A fan wheel in our ceiling filter units has seven backward-curved blades between two discs, and we need 21,000 blades a year.

Both discs are aluminium 5052, 1.5 mm thick and 310 mm across, with their facing sides 63 mm apart. The upper one has an eye of 196 mm for the incoming air. Its underside curves upward inside a radius of 114.5 mm and is flat beyond.

The blade follows an arc of 200 mm radius, whose centre lies 115 mm from the wheel's axis. Angles are taken at that centre, counter-clockwise from the line to the axis as seen from above. The lower disc has slots of 1.8 x 4.3 mm at 25 and 44 degrees, the upper one 4.5 mm round holes at 32 and 44 degrees.

The wheel turns clockwise seen from above, at up to 1,800 rpm, in air of 5 to 40 °C. Spring clips for balancing are pushed over the blade's inner edge.

With 21,000 a year, a small blanking die pays. The blade is stamped from 1.5 mm 5052, which welds to the discs, and rolled to a single radius of 200 mm.

It spans 29 degrees of the arc, about 101 mm, from just outside the eye to 3 mm short of the discs' rim. The inner edge is straight and plain for the clips.

Each long edge has two tabs, 4 mm wide and 1.5 mm high, so they end flush with the discs and can be welded from outside. The inner upper tab sits further out than the lower one, since at 25 degrees it would meet the curved part of the upper disc. With unequal spacing, a blade can't go in upside down.

At 1,800 rpm the 26 g blade pulls outward with 0.026 x 0.122 x 188² = 112 N. Even if all of that bent it between the discs, the stress would be 112 x 63 / 8 / (101 x 1.5² / 6) = 23 MPa.

CAD program (CadQuery, mm):

```python
"""Impeller blade.

The origin is the centre of the blade's arc, level with the upper side of the lower disc.
Angles count from the blade's inner edge, which stands at 20 degrees in the wheel.
"""

from math import radians
import cadquery as cq

SHEET = 1.5
BLADE_H = 63
BLADE_R = 200
BLADE_ARC = 29
TAB_W, FOOT_TABS, TOP_TABS = 4, (5, 24), (12, 24)

tab_arc = TAB_W / radians(BLADE_R)

blade = (
    cq.Workplane("XZ")
    .center(BLADE_R, BLADE_H / 2)
    .rect(SHEET, BLADE_H)
    .revolve(BLADE_ARC, (-BLADE_R, 0), (-BLADE_R, 1))
)

for z, row in [(-SHEET, FOOT_TABS), (BLADE_H, TOP_TABS)]:
    tab = (
        cq.Workplane("XZ")
        .center(BLADE_R, z + SHEET / 2)
        .rect(SHEET, SHEET)
        .revolve(tab_arc, (-BLADE_R, 0), (-BLADE_R, 1))
    )
    for a in row:
        blade = blade.union(tab.rotate((0, 0, 0), (0, 0, 1), a - tab_arc / 2))

result = blade
```
